Inside a lamp's swivel, this part passes a spring's force to the ball that carries the shade. It slides in a 12 mm bore. From the ball's centre, the ball has a radius of 5.95 mm, and the spring's end rests at 6.4 mm. The spring is 11.6 mm outside and 7 mm inside, presses with 390 N and must stay centred. Three 1.7 mm cores, a bundle of 3.7 mm, pass through the middle and must not be pinched as the ball tilts by 90°. The shade weighs on the joint with 0.34 N·m, to be held by friction at a coefficient of 0.15. Nothing of it shows; 4,000 a year.

The ball has to be gripped outside the wiring hole, and that sets the cone. At 120° it touches the ball on a 6 mm circle, just outside the 5 mm bore. At 140° the circle would shrink to 4.1 mm and fall into the bore.

The cone presses on the ball with 390 / sin 60° = 450 N. At a lever of at least 5.1 mm that gives about 0.35 N·m, so this side alone about carries the shade.

The body is 11.9 mm across and slides in the 12 mm bore. A spigot, 6.8 mm across and 2 mm long, enters the spring and keeps it off the cores.

Brass C360 is turned with cone, bore and spigot in one chucking, so that ball and spring stay in line. It is tumbled to take off burrs near the wiring and is left unplated.

The part in FreeCAD (millimetres):

```python
"""Ball seat."""

from math import radians, sin, tan

import FreeCAD as App
import Part
from FreeCAD import Vector

SLEEVE_BORE = 12
PLAY = 0.1
BALL_D = 11.9
SEAT_FROM, SEAT_TO, SEAT_CONE, SEAT_BORE, SPIGOT_D, SPIGOT_L = 4.2, 6.4, 120, 5, 6.8, 2
SEAT_APEX = BALL_D / 2 / sin(radians(SEAT_CONE / 2))
SEAT_MOUTH = 2 * (SEAT_APEX - SEAT_FROM) * tan(radians(SEAT_CONE / 2))

r, bore, top = (SLEEVE_BORE - PLAY) / 2, SEAT_BORE / 2, SEAT_TO + SPIGOT_L

# The half section from (r, z) corners
half_section = [
    (SEAT_MOUTH / 2, SEAT_FROM),
    (r, SEAT_FROM),
    (r, SEAT_TO),
    (SPIGOT_D / 2, SEAT_TO),
    (SPIGOT_D / 2, top),
    (bore, top),
    (bore, SEAT_APEX - bore / tan(radians(SEAT_CONE / 2))),
]
points = [Vector(x, 0, z) for x, z in half_section]
face = Part.Face(Part.makePolygon(points + points[:1]))
seat = face.revolve(Vector(0, 0, 0), Vector(0, 0, 1), 360)

result = seat
Part.show(result)
```
